The top plate of a carton gripper is aluminium, 1,000 × 380 × 15 mm, held only at its middle, and it sags under the load hung from its ends. Your piece stiffens it along each long side.

Datum is the plate's centre, on its underside, X lengthwise. The plate has holes for M8 screws from above at Y ±170 and X ±50, ±280 and ±385. Posts of 25 mm diameter stand at Y ±146, the plate's edge is at Y ±190, and cables cross your piece's line from 64 mm below the plate. End plates close the frame at X ±480, each with M8 screws at Y ±170, 11 and 37 mm down. A wiring duct hangs outside one long side on M5 screws at X −320 and −160, 25 mm down.

An emergency stop bends each side with 220 N m at the middle. Two per gripper, 400 a year.

Depth is what stiffens a plate, so I stand a flat bar on edge under each side. It is 6061-T6, 20 × 50 mm, sawn to 960 mm to fit between the end plates.

Two such bars have 2 × 20 × 50³/12 = 417,000 mm⁴, four times the plate's own 107,000. At 220 N m the bar sees 26 MPa, or about 39 where an M8 thread takes 8 of its 20 mm.

The width fits the gap: from 160 to 180 mm out, 1.5 mm clear of the posts and inside the plate's edge. At 50 mm deep it stays above the cables.

Six M8 threads in the top edge and two in each end, all 18 mm deep, hold the frame together. Both bars get the two M5 cross threads for the duct, so there is one kind to make and none can be fitted on the wrong side. It can still be turned end for end, so on the duct's side the cross threads must lie toward −X. The program draws them at their full 5 mm; they are drilled 4.2 mm and tapped, since a plain 5 mm hole would not hold the duct's screws. Sawing, drilling in a jig and tapping are all the work it needs.

CAD program (FreeCAD, mm):

```python
"""Gripper bar. The origin is the middle of its lower edge, 50 below the plate's underside and 170 out from the plate's centre; Z points up to the plate."""

import math
import FreeCAD as App
import Part
from FreeCAD import Vector

PITCH = {3: 0.5, 4: 0.7, 5: 0.8, 6: 1, 8: 1.25, 10: 1.5, 12: 1.75, 16: 2, 20: 2.5}
TAP_DRILL = {3: 2.5, 4: 3.3, 5: 4.2, 6: 5, 8: 6.8, 10: 8.5, 12: 10.2, 16: 14, 20: 17.5}
GRIP_TOP = (1000, 380, 15)
GRIP_BAR, GRIP_BAR_Y, GRIP_BAR_SCREW_X = (960, 20, 50), 170, (-385, -280, -50, 50, 280, 385)
GRIP_END = (380, 70, 10)
DUCT_X = -240
DUCT_SCREW_X = (-80, 80)


def tan(angle):
    return math.tan(math.radians(angle))


def grid(xs, ys):
    return [(x, y) for x in xs for y in ys]


def tapped(d, depth):
    """A blind thread from z = 0 downward, with the tap drill's hole three pitches deeper."""
    core, floor = TAP_DRILL[d] / 2, -depth - 3 * PITCH[d]
    tip = core / tan(70)
    thread = Part.makeCylinder(d / 2, depth, Vector(0, 0, -depth))
    drill = Part.makeCylinder(core, -depth - floor, Vector(0, 0, floor))
    point = Part.makeCone(0, core, tip, Vector(0, 0, floor - tip))
    return thread.multiFuse([drill, point]).removeSplitter()


def placed(tool, point, direction):
    """A copy of the tool at that point, with its Z axis along the direction."""
    placement = App.Placement(point, App.Rotation(Vector(0, 0, 1), direction))
    return tool.transformed(placement.toMatrix())


WAYS = (-1, 1)
END_SCREWS = grid((-GRIP_BAR_Y, GRIP_BAR_Y), (-2, 24))
END_Z = -GRIP_TOP[2] - GRIP_END[1] / 2
BAR_END_HOLES = [END_Z + v + GRIP_TOP[2] + GRIP_BAR[2] for _, v in END_SCREWS[:2]]
DUCT_SCREWS = [(DUCT_X + x, GRIP_BAR[2] / 2) for x in DUCT_SCREW_X]

length, width, height = GRIP_BAR
bar = Part.makeBox(length, width, height, Vector(-length / 2, -width / 2, 0))

thread = tapped(8, 18)
holes = [placed(thread, Vector(x, 0, height), Vector(0, 0, 1)) for x in GRIP_BAR_SCREW_X]
for way in WAYS:
    for z in BAR_END_HOLES:
        holes.append(placed(thread, Vector(way * length / 2, 0, z), Vector(way, 0, 0)))
for x, z in DUCT_SCREWS:
    holes.append(Part.makeCylinder(5 / 2, width, Vector(x, -width / 2, z), Vector(0, 1, 0)))

result = bar.cut(holes).removeSplitter()
Part.show(result)
```
